- Closes a small battery case; opened with a blade every few years, without loose screws.
- Datum: case end face, y = 0; case underside, z = 0; middle, x = 0.
- Mouth: 21 × 53 mm, from a ledge at z = 27 mm upward. The case's arched top peaks at 30.5 mm.
- Below the ledge the side walls' inner faces lie at x = ±9.9 mm and lean inward by 0.7°.
- Windows in both sides, 4.6 mm wide: at y = 29 and 38 mm, upper edge z = 17 mm; at y = 9 mm, upper edge 25 mm; at y = 49.5 mm, upper edge 23 mm.
- A case rib, 1.5 mm wide, stands at x = 5 mm in the far end.
- Cell: top at z = 26.75 mm, y = 7.5 to 32.5 mm, must not rattle. Connector: top at 20.8 mm, y = 37.5 to 45.5 mm, must stay seated.
- Indoors, 40 °C. 12,000 a year.

Four arms reach down to the middle windows and hook under their upper edges. They are about 10.7 mm long and at most 1.55 mm thick. Going in, each bends 0.6 mm, a strain of 1.5 × 1.55 × 0.6 / 10.7² = 1.2 %, which ABS takes repeatedly. The hooks' upper faces slope at 45°, so they let go when the lid is prised.

Short tongues cover the top 3 mm of the windows at y = 49.5 mm. A blade put in below them lifts the lid. At y = 9 mm, though, the side of the lithium cell lies only 4.2 mm behind the case's outer face, and a blade fully under a short tongue would already be 3 mm deep: a slip could cut the cell's sleeve and short it. The two tongues at y = 9 mm therefore reach down to z = 17.2 mm, 0.2 mm above their windows' lower edge, so that the lid is prised at y = 49.5 mm only. They pass the cell's side with 1 mm to spare.

The plate has 0.15 mm of play in the mouth and follows the case's arch, with a low raised pad on top. Its ceiling lies at 28.75 mm, 2 mm above the cell, so a 3 mm foam pad there is squeezed by a third and stops the rattle. A rib ends 0.1 mm above the connector. A notch clears the case's rib in one position only.

The gate lies on the far end, set back 0.6 mm from the case.

The part in build123d (millimetres):

```python
"""Battery lid."""

import functools
import math
from build123d import *

CASE_W, CASE_L, CASE_H, CASE_CROWN, CASE_R, CASE_WALL, CASE_DRAFT = 23, 55, 30.5, 2, 2, 1.6, 0.7
CASE_PAD = (8, 18, 0.6)
LATCH_W = 4
WINDOWS = [(9, 17, 25), (29, 10.5, 17), (38, 10.5, 17), (49.5, 10.5, 23)]  # along the case, sill and head
LATCHES = WINDOWS[1:3]  # the lid latches in the middle windows; tongues cover the top of the last ones, through which it is prised up
SHUT = WINDOWS[0]  # beside the cell; tongues close these windows down to the sill, to keep a blade out
CASE_PARTING, CASE_LEDGE, LID_CEILING, LID_RIM = 26, 27, 28.75, 2.3
LID_PLAY, MOUTH_WALL, ARM_T, BARB, LATCH_PLAY = 0.15, 1, 1.3, 0.6, 0.1
LID_KEY_X, LID_KEY_W, LID_KEY_L = 5, 1.5, 3.4  # a rib at one end lets the lid in one way round only
LID_END = CASE_L - MOUTH_WALL - 0.6  # the gate lies on this end, and its vestige stays clear of the case
FOAM = (8, 10, 3)
COUPLER_W, COUPLER_H, COUPLER_L, COUPLER_Y, COUPLER_Z = 6.5, 4.6, 8, 37.5, 18.5  # the socket for the cell's plug


def tan(degrees):
    return math.tan(math.radians(degrees))


def figure(corners, plane=Plane.XY):
    """A closed outline through (x, y) or (x, y, corner radius)."""
    with BuildSketch(plane) as sketch:
        with BuildLine():
            Polyline([c[:2] for c in corners], close=True)
        make_face()
        for radius in sorted({c[2] for c in corners if len(c) > 2}):
            fillet([sketch.vertices().sort_by_distance((*c[:2], 0))[0] for c in corners if c[2:] == (radius,)], radius)
    return sketch.sketch


UP_FROM = (Align.CENTER, Align.MIN, Align.MIN)


def case_plan(wall, z):
    """The case's outline at height z, inset by wall."""
    with BuildSketch(Plane.XY.offset(z)) as plan:
        with Locations((0, CASE_L / 2)):
            RectangleRounded(CASE_W - 2 * wall, CASE_L - 2 * wall, max(CASE_R + 0.5 - wall, 0.8))
    return plan.sketch


@functools.cache
def case_body():
    reach, eaves = CASE_W / 2 + 1, CASE_H - CASE_CROWN
    with BuildPart() as body:
        for amount in (CASE_H - CASE_PARTING, -CASE_PARTING):
            extrude(case_plan(0, CASE_PARTING), amount, taper=CASE_DRAFT)
        with BuildSketch(Plane.XZ):
            with BuildLine():
                Polyline((-reach, eaves), (-reach, 0), (reach, 0), (reach, eaves))
                ThreePointArc((reach, eaves), (0, CASE_H - 0.01), (-reach, eaves))
            make_face()
        extrude(amount=CASE_L, dir=(0, 1, 0), mode=Mode.INTERSECT)
        for end in (0, -1):
            fillet(body.faces().sort_by(Axis.Z)[end].edges(), CASE_R - 0.2)
    return body.part


def arm_back(z):
    """Where the outer face of a latch or tongue lies at height z."""
    return CASE_W / 2 - CASE_WALL - LID_PLAY - (CASE_LEDGE - z) * tan(CASE_DRAFT)


inner, reach = CASE_W / 2 - MOUTH_WALL - LID_RIM, LID_PLAY + BARB
hollow = [(inner, CASE_LEDGE), (inner - 0.1, LID_CEILING - 0.65), (FOAM[0] / 2 + 0.5, LID_CEILING)]
with BuildPart() as lid:
    add(case_body())
    extrude(case_plan(MOUTH_WALL + LID_PLAY, CASE_LEDGE), CASE_H + 1 - CASE_LEDGE, taper=CASE_DRAFT, mode=Mode.INTERSECT)
    lean = (CASE_H - CASE_LEDGE) * tan(CASE_DRAFT)
    extrude(figure([(LID_END, CASE_LEDGE), (CASE_L, CASE_LEDGE), (CASE_L, CASE_H), (LID_END - lean, CASE_H)], Plane.YZ), CASE_W, both=True, mode=Mode.SUBTRACT)
    with BuildSketch(Plane.XY.offset(CASE_H - 1)):
        with Locations((0, 1.8 + CASE_PAD[1] / 2)):
            RectangleRounded(*CASE_PAD[:2], 2)
    extrude(amount=1 + CASE_PAD[2], taper=20)
    extrude(figure([(side * x, z) for side in (1, -1) for x, z in hollow[::side]], Plane.XZ.offset(-CASE_L / 2)), CASE_L / 2 - MOUTH_WALL - LID_RIM, both=True, mode=Mode.SUBTRACT)
    with Locations((LID_KEY_X, CASE_L - LID_KEY_L, CASE_LEDGE)):
        Box(LID_KEY_W + 0.1, LID_KEY_L, CASE_H, align=UP_FROM, mode=Mode.SUBTRACT)
    for side in (1, -1):
        for y, sill, head in WINDOWS:
            latch = (y, sill, head) in LATCHES
            end = head + LID_PLAY - LATCH_PLAY if latch else sill + 0.2 if (y, sill, head) == SHUT else head - 3
            for z, thick, width in ((CASE_LEDGE, ARM_T + 0.25, LATCH_W + 0.4), (end, ARM_T, LATCH_W)):
                with BuildSketch(Plane.XY.offset(z)):
                    with Locations((side * (arm_back(z) - thick / 2), y)):
                        Rectangle(thick, width)
            loft(ruled=True)
            if latch:  # the barb's 45 degree ramp lets go when the lid is prised
                back, crest = arm_back(end), end - reach
                barb = [(back - ARM_T, end), (back, end), (back + reach, crest), (back + reach, crest - 0.4), (back - 0.3, crest - 2.4), (back - ARM_T + 0.05, crest - 2.4)]
                extrude(figure([(side * x, z) for x, z in barb], Plane.XZ.offset(-y)), LATCH_W / 2, both=True)
    # A rib keeps the socket in its seat
    with BuildSketch(Plane.XY.offset(LID_CEILING)):
        with Locations((0, COUPLER_Y + COUPLER_L / 2)):
            Rectangle(COUPLER_W - 1, 1.1)
    extrude(amount=COUPLER_Z + COUPLER_H / 2 + 0.1 - LID_CEILING, taper=0.6)

result = lid.part
```
